Front housing half of a rotary vane air actuator, 20,000 a year, 5 to 60 °C. Datum: shaft axis, mounting face z=0, +z rearward; angles from +y, anticlockwise from behind.

- Customer's plate: 16 mm hole, at least 5 mm deep; M5 screws at 0/120/240° on a 43 mm circle.
- Rear half: 50 mm round, meets at z=18. On the same circle, M5 screws at 60/180/300° reach z=10; 3 mm dowels at 90/210° reach z=12. Its 24 mm wide pad, 25 mm off axis, continues forward. A 1 mm O-ring in its joint face, in a groove from 34.6 to 37 mm across, seals on this half's face.
- Chamber: bore 33, opening to 33.7 over the last 1.3 mm; end wall z=3.5, with a 45° sealing cone from 10 to 9.2 mm.
- Stopper pegs enter that wall 1.45 mm: 4.6 mm at (±4.1, 11.3), 3 mm at (±3.8, −11.3); 175 N per stopper.
- Bearing 8x12x3.5 starts at z=−3.94; behind it a 0.76 mm back-up ring and O-ring 8.6x1.2 on a 9 mm shaft. A 13.4x0.76 disc closes the front.

Air: 1 MPa, proof 1.5.

The half must hold air, carry a bearing and locate on the customer's plate, all on one axis. At 20,000 a year I die-cast it in aluminium A380, then turn the bore, seats and pilot.

- The joint face is one flat plane from bore to rim, so the screws clamp the land round the bore.
- The bearing seat is bored from outside, inside the 16 mm pilot. That leaves a 2 mm wall round the bearing.
- The O-ring gland is 11 mm across. Over the 9 mm shaft it leaves 1 mm for a 1.2 mm cord, a 17 % squeeze.
- Peg seats are 0.2 mm wider than the pegs and 1.6 mm deep, which leaves 1.9 mm of end wall under them.
- Dowel holes are 3.03 mm, a sliding fit, and 7 mm deep for 6 mm of dowel.
- All six M5 holes run through and are tapped.
- Drafted pockets, 11 mm deep between the screw holes, keep the cast wall even. The skin has 1.1 degrees of draft.

The model, in CadQuery:

```python
"""Front body. The mounting half. Its joint face is one plane from the bore to the rim."""

import math
import cadquery as cq

body_draft, core_draft, mould_draft = 1.1, 3, 0.6
seam = 0.15
edge = 0.4
lead = 0.3
cast_r = 0.6
body_d = 50
split = 18
pad_w, pad_from, pad_face, pad_lean, pad_r = 24, 14, 25, 10, 0.6
pilot_d, pilot_h, pilot_fit = 16, 5, 0.02  # mounting pilot 16 h9
bolt_circle = 43
coring_angles = (30, 90, 150, 210, 270, 330)  # pockets that keep the cast wall even
coring_w, coring_span, coring_depth = 3.8, 26, 11
dowel_coring_angle, dowel_coring_span = 13, 1  # one on each side of a dowel
bore_d = 33
hub_d = 10
chamber_from = 3.5
corner_r = 2
bore_lead, bore_lead_len = 0.35, 1.3  # 15 degree lead-in of each half, wider than the seals that enter it
dowel_d = 3
dowel_angles = (90, 210)
dowel_fit = 0.03
dowel_room = 7
ream_stock, chip_room = 0.2, 0.6
shaft_hole_d = 9.2
gland_d = 11
gland_len = 1.6
backup_t = 0.76
bearing_od = 12
bearing_w = 3.5
seat_press = 0.015
lid_od = 13.4
lid_fit = 0.1
resin_peg_d = 4.6
metal_peg_d = 3
resin_peg_x, metal_peg_x, peg_y = 4.1, 3.8, 11.3
peg_fit, peg_hole_depth = 0.2, 1.6
m5 = 5
m5_mouth = 5.3
bolt_r, bore_r, hub_r = bolt_circle / 2, bore_d / 2, hub_d / 2
front_bearing_z = backup_t + lead - pilot_h
front_floor = front_bearing_z + bearing_w + backup_t


def slope(angle):
    return math.tan(math.radians(angle))


def polar(r, angle):
    return (-r * math.sin(math.radians(angle)), r * math.cos(math.radians(angle)))


def skin_r(z):
    """Radius of the cast skin, which falls away from the joint."""
    return body_d / 2 - abs(z - split) * slope(body_draft)


dowels = [polar(bolt_r, angle) for angle in dowel_angles]
dowel_corings = [(dowel_coring_span, angle + side * dowel_coring_angle) for angle in dowel_angles for side in (1, -1)]
front_corings = [(coring_span, angle) for angle in coring_angles if angle not in dowel_angles] + dowel_corings


def turned(points):
    """A solid of revolution about Z from a closed outline of (radius, z)."""
    return cq.Workplane("XZ").polyline(points).close().revolve(360, (0, 0, 0), (0, 1, 0))


def kidney(z, width, span, angle):
    """The outline of a curved slot on the bolt circle."""
    inner, outer = bolt_r - width / 2, bolt_r + width / 2
    start, end = angle - span / 2, angle + span / 2

    def tip(at, way):
        (x, y), (dx, dy) = polar(bolt_r, at), polar(width / 2, at + way * 90)
        return (x + dx, y + dy)

    return (
        cq.Workplane("XY", origin=(0, 0, z))
        .moveTo(*polar(outer, start))
        .threePointArc(polar(outer, angle), polar(outer, end))
        .threePointArc(tip(end, 1), polar(inner, end))
        .threePointArc(polar(inner, angle), polar(inner, start))
        .threePointArc(tip(start, -1), polar(outer, start))
        .close()
        .val()
    )


def coring(span, angle):
    """A drafted pocket between two screw holes."""
    floor_w = coring_w - 2 * coring_depth * slope(core_draft)
    floor = kidney(split - coring_depth, floor_w, span, angle)
    mouth = kidney(split, coring_w, span, angle)
    pocket = cq.Solid.makeLoft([floor, mouth], True)
    return cq.Workplane(obj=pocket).faces("<Z").edges().fillet(cast_r)


def pad_section(z, inset=0):
    top, deep = pad_face - inset, 5
    half = pad_w / 2 - inset - abs(z - split) * slope(mould_draft)
    foot = half + deep * slope(pad_lean)
    points = [(-foot, top - deep), (foot, top - deep), (half, top), (-half, top), (-foot, top - deep)]
    return cq.Sketch().polygon(points).vertices(">Y").fillet(pad_r).moved(cq.Location((0, 0, z)))


def pad():
    """This half's share of the port pad: a broken edge at the joint, and a rounded one at its end."""
    broken = seam * 2 / 3
    return (
        cq.Workplane("XY")
        .placeSketch(pad_section(split, broken), pad_section(split - broken), pad_section(pad_from))
        .loft(ruled=True)
        .faces("<Z")
        .edges("not <Y")
        .fillet(edge)
    )


def chamber():
    """(radius, z) from the joint face to the shaft hole: lead-in, bore, end wall and the cone on which a collar seals."""
    hole = shaft_hole_d / 2
    return [(bore_r + bore_lead, split), (bore_r, split - bore_lead_len), (bore_r, chamber_from), (hub_r, chamber_from), (hole, chamber_from - (hub_r - hole))]


def bearing_room():
    """(radius, z) from the shaft hole outward: O-ring gland, and the seat of back-up ring and bearing, each with its lead-in."""
    gland, seat = gland_d / 2, (bearing_od - seat_press) / 2
    mouth = backup_t + bearing_w
    steps = [(shaft_hole_d / 2, -gland_len), (gland, -gland_len), (gland, -edge), (gland + seam, 0), (seat, 0), (seat, mouth), (seat + lead, mouth + lead)]
    return [(r, front_floor - out) for r, out in steps]


def lid_seat():
    r = (lid_od + lid_fit) / 2
    return [(r, backup_t - pilot_h), (r, seam - pilot_h), (r + seam, -pilot_h)]


def front_pilot():
    r = (pilot_d - pilot_fit) / 2
    return [(r - lead, -pilot_h), (r, lead - pilot_h), (r, 0)]


def blind_hole(d, depth, drill=0):
    """A hole from z = 0 down, with a lead-in and a flat floor; under a reamed one, its drill has gone on."""
    end = depth + chip_room
    floor = [(drill / 2, -depth), (drill / 2, -end), (0, -end - drill / 2 / slope(59))] if drill else [(0, -depth)]
    return turned([(0, seam), (d / 2 + lead + seam, seam), (d / 2, -lead), (d / 2, -depth), *floor])


skin = [(skin_r(edge) - edge, 0), (skin_r(edge), edge), (skin_r(split - seam), split - seam), (body_d / 2 - seam, split)]
body = turned([*front_pilot(), *skin, *chamber(), *bearing_room(), *lid_seat()])
body = (
    body.edges("%CIRCLE")
    .filter(lambda e: abs(e.radius() - bore_r) < 1e-3 and abs(e.Center().z - chamber_from) < 1e-3)
    .fillet(corner_r)
)
body = body.union(pad())

for span, angle in front_corings:
    body = body.cut(coring(span, angle))

for z, way in ((0, -1), (split, 1)):
    face = cq.Workplane(cq.Plane((0, 0, z), (1, 0, 0), (0, 0, way)))
    body = body.copyWorkplane(face).polarArray(bolt_r, 90, 360, 6).cskHole(m5, m5_mouth, 90, split)

# The seats of the stoppers' pegs in the end wall, and of the dowels in the joint face.
for d, x, y in ((resin_peg_d, resin_peg_x, peg_y), (metal_peg_d, metal_peg_x, -peg_y)):
    peg_seat = blind_hole(d + peg_fit, peg_hole_depth)
    for side in (1, -1):
        body = body.cut(peg_seat.translate((side * x, y, chamber_from)))
dowel_hole = blind_hole(dowel_d + dowel_fit, dowel_room, dowel_d - ream_stock)
for x, y in dowels:
    body = body.cut(dowel_hole.translate((x, y, split)))

result = body
```
